The rear wall that ties together a robot's welded lower arm. Heights are from the shoulder axis, depths from the arm's centreline.

- Side plates: 10 thick, 146 apart inside, reaching 52 ahead and 62 behind. Each has two windows on the centreline, 32 wide, 345 to 485 and 620 to 733 high. Front plate: 10 thick, inner face 52 ahead.
- Feet: the left one fills the outer 15 mm of that width up to 205 high. The drive foot stands 15 to 50 right of centre, up to 310 high.
- A 35 mm wide link runs behind the arm. At full reach its line comes within 56 mm, and its 80 mm hub is then 642 high. At the other end, an 80 mm boss, which ends 33 left of centre, and a hub of the same size just right of it come to 107.5 behind, 186 high.
- Two bought buffers, 32 across with M8 studs, 20 and 40 high, must catch hub and boss just beyond.
- Twist: 600 N·m in work, with the tool 1 m out and ±1 mm wanted; 2,600 in a crash.
- Ten a year.

Front and sides alone form an open channel. Over 540 mm, 600 N·m would twist it by 1.8°, or 31 mm at the tool. A back that closes the box makes it roughly a hundred times stiffer where the box has its full depth: 0.2 mm at the tool from the 320 mm up to 525. The lower windows leave each side only two strips there, 36 and 46 wide, whose bending adds 0.1 mm. Above 525 the wall slopes in and the box narrows, which adds about 0.3 mm. Some 0.6 mm in all keeps within the ±1 mm, so the wall is welded in along both sides, except for some 35 mm where it crosses the upper windows.

It is 10 mm S355, laser-cut and bent once. The outer face lies 26 behind the centreline, 12 mm clear of the link. A straight plate would foul the hub, which comes to 56 − 40 = 16. So from 525 mm up the wall slopes forward by 18° and ends on the front plate.

A slot lets the drive foot run up into the box to 310. Rolled plate of 35 can measure over 36, and with a slot of 35 the wall might not go over the foot. So the slot is 37 wide and ends at 311: 1 mm of play on each side and above, which the fillet welds bridge. Beside it the plate runs down in a gusset to 35 above the axis, which lengthens the seam.

Two M8 threads take the buffers: the tall one 188 up for the boss, the short one 103 up the slope for the hub.

The part in FreeCAD (millimetres):

```python
"""Arm back. Closes the box from between the feet up to the front plate, and carries the buffers that keep the drive loop from folding.

The origin lies on the shoulder axis in the arm's middle; x points back, y up and z to the right.
"""

import math
import FreeCAD as App
import Part
from FreeCAD import Vector

LEAD = 0.5  # lead-in chamfer of seats, shaft ends and tapped holes
FACED = 2  # what facing or spot-facing takes off a plate after welding
ARM_X = 35  # middle plane of lower arm, forearm and wrist
ARM = 850
LARGE_SEAT = 92
CHEEK_OUT = 150
SPACER_T = 27
OUTPUT_X = CHEEK_OUT - FACED + SPACER_T - LARGE_SEAT
BUFFER_STUD = 8
PLATE = 10
ARM_W = 166
ARM_D = 124
ARM_STEP = 205
ARM_SKIRT = 110
ARM_BACK, ARM_KNEE, ARM_SLOPE = 26, 525, 18
LOW_BUFFER, HIGH_BUFFER = (188, -35), 103  # for the crank's boss: up the arm and across it; for the link's upper hub: up the slope
FOOT_T = 35
PILOT_FOOT_T = 25
FOOT_TOP = 310
FOOT_PLAY = 1  # of the drive foot in its slot, on each side and above: rolled plate of 35 can measure over 36
GUSSET_TOE = 4
BACK_GUSSET = (36, 35, 30)


def polar(r, angle, centre=(0, 0)):
    return (centre[0] + r * math.cos(math.radians(angle)), centre[1] + r * math.sin(math.radians(angle)))


ARM_LEFT, ARM_RIGHT = ARM_X - ARM_W / 2, ARM_X + ARM_W / 2
FOOT_FACE = FOOT_T - FACED
FOOT_IN = OUTPUT_X - FOOT_FACE


def seat(part, place, d, depth, size=LEAD):
    """Cuts a hole with a lead-in chamfer into part, at a place on a plate's face."""
    point, outward = place
    part = part.cut(Part.makeCylinder(d / 2, depth, point, -outward))
    return part.cut(Part.makeCone(d / 2 + size, d / 2, size, point, -outward))


def on_edge(point, angle, z):
    """A place on a plate's edge, whose face looks toward angle: the point and the direction outward."""
    return Vector(*point, z), Vector(*polar(1, angle), 0)


def outline(*corners):
    """A plate's outline through corners (x, y) or (x, y, radius), counter-clockwise."""
    points = [Vector(c[0], c[1], 0) for c in corners]
    bends = []  # each corner's point, or the start, middle and end of its arc
    for i, corner in enumerate(corners):
        point = points[i]
        if len(corner) == 2:
            bends.append((point,))
            continue
        radius = corner[2]
        before = (points[i - 1] - point).normalize()
        after = (points[(i + 1) % len(points)] - point).normalize()
        half = before.getAngle(after) / 2
        inward = (before + after).normalize()
        reach = radius / math.tan(half)
        bends.append((point + before * reach, point + inward * (radius / math.sin(half) - radius), point + after * reach))
    edges = []
    for i, bend in enumerate(bends):
        edges.append(Part.LineSegment(bends[i - 1][-1], bend[0]).toShape())
        if len(bend) > 1:
            edges.append(Part.Arc(*bend).toShape())
    return Part.Face(Part.Wire(edges))


def gusset(width, end, radius):
    """Corners (across, up) by which a plate's lower edge runs out on the drive foot."""
    return [(FOOT_IN - width, ARM_SKIRT, radius), (FOOT_IN - GUSSET_TOE, end)]


BOX_W, BOX_D = ARM_W - 2 * PLATE, ARM_BACK + ARM_D / 2 - 2 * PLATE  # inside the arm's box
SLOPE_L = BOX_D / math.sin(math.radians(ARM_SLOPE))
ACROSS = App.Rotation(Vector(0, 1, 0), -90)  # in a side view: a plate that faces forward, its x to the right
BACK_SEATS = [on_edge((ARM_BACK, LOW_BUFFER[0]), 0, LOW_BUFFER[1]), on_edge(polar(HIGH_BUFFER, 90 + ARM_SLOPE, (ARM_BACK, ARM_KNEE)), ARM_SLOPE, 0)]


def arm_back_corners(top):
    """Across and up: it stands between the feet, and is slotted with play for the drive foot."""
    left, right, pilot = ARM_LEFT + PLATE, ARM_RIGHT - PLATE, ARM_LEFT + PILOT_FOOT_T
    slot_in, slot_out, slot_top = FOOT_IN - FOOT_PLAY, FOOT_IN + FOOT_T + FOOT_PLAY, FOOT_TOP + FOOT_PLAY
    return [(left, top), (left, ARM_STEP), (pilot, ARM_STEP), (pilot, ARM_SKIRT), *gusset(*BACK_GUSSET), (slot_in, BACK_GUSSET[1]), (slot_in, slot_top),
            (slot_out, slot_top), (slot_out, ARM_STEP), (right, ARM_STEP), (right, top)]


knee = (ARM_BACK - PLATE, ARM_KNEE - PLATE * math.tan(math.radians(ARM_SLOPE / 2)))
tip = polar(SLOPE_L, 90 + ARM_SLOPE, knee)

side = outline((knee[0], 0), (ARM_BACK, 0), (ARM_BACK, ARM_KNEE, 2 * PLATE), polar(PLATE, ARM_SLOPE, tip), tip, (*knee, PLATE))
back = side.translated(Vector(0, 0, -BOX_W / 2)).extrude(Vector(0, 0, BOX_W))

front = outline(*arm_back_corners(ARM)).transformed(App.Placement(Vector(-ARM_D, 0, -ARM_X), ACROSS).toMatrix())
back = back.common(front.extrude(Vector(2 * ARM_D, 0, 0)))

for place in BACK_SEATS:
    back = seat(back, place, BUFFER_STUD, PLATE)

result = back.removeSplitter()
Part.show(result)
```
